- Covers the sharp outer ends of the unused teeth at the front of a rack, where a fitter's hand may reach in.
- The rack is 12.7 mm high, with its teeth facing down. Measure from its front end and its tooth tips.
- Two M3 threads in the rack's side, at 14 and 46 mm, both 7.5 mm up.
- Cover at least the first 50 mm. A pinion's centre comes as near as 61 mm; from there on, the teeth stay open for cleaning.
- A moving plate passes 5.9 mm outside the rack's side; cover and screw heads must both clear it.
- A pinion's hub passes 2 mm below the tooth tips, and a switch 2.8 mm above the rack's top.
- No working load, only knocks. Water and spatter occur.
- 12 a year.

A flat plate is enough. It is laser-cut from stainless 304 sheet, 3.04 mm thick, and tumbled to take the burr off edges that a hand may touch.

It is 60 mm long, so it ends 1 mm before the nearest position of the pinion's centre. Its 12.7 mm height matches the rack, which keeps it clear of the hub below and the switch above. The corners have a 1 mm radius.

Thickness is limited by the passing plate. M3 button heads add 1.65 mm, making 4.7 mm in all and leaving about 1.2 mm of the 5.9 mm. Countersinking would save room, but it would add an operation that isn't needed. The two 3.4 mm holes are cut with the outline, so the piece needs no drilling.

CAD program (CadQuery, mm):

```python
"""Rack end plate."""

import cadquery as cq

INCH = 25.4
METRIC = {2: (0.4, 2.4, 4.4, 3.8, 1.5), 3: (0.5, 3.4, 6.2, 5.5, 2.5), 4: (0.7, 4.5, 8, 7, 3), 5: (0.8, 5.5, 9.5, 8.5, 4), 6: (1, 6.6, 11, 10, 5),
          8: (1.25, 9, 14.5, 13, 6), 10: (1.5, 11, 17.5, 16, 8), 12: (1.75, 13.5, 20, 18, 10)}
RACK_S = INCH / 2
RACK_SCREW_Z = 7.5
STOP_SCREWS = (14, 46)
STOP_L, STOP_T = 60, 3.04

pitch, free, counterbore = METRIC[3][:3]

plate = (
    cq.Workplane("XY")
    .box(STOP_L, RACK_S, STOP_T, centered=False)
    .edges("|Z")
    .fillet(1)
    .faces(">Z")
    .workplane(origin=(0, 0, STOP_T))
    .pushPoints([(x, RACK_SCREW_Z) for x in STOP_SCREWS])
    .hole(free)
)

result = plate
```
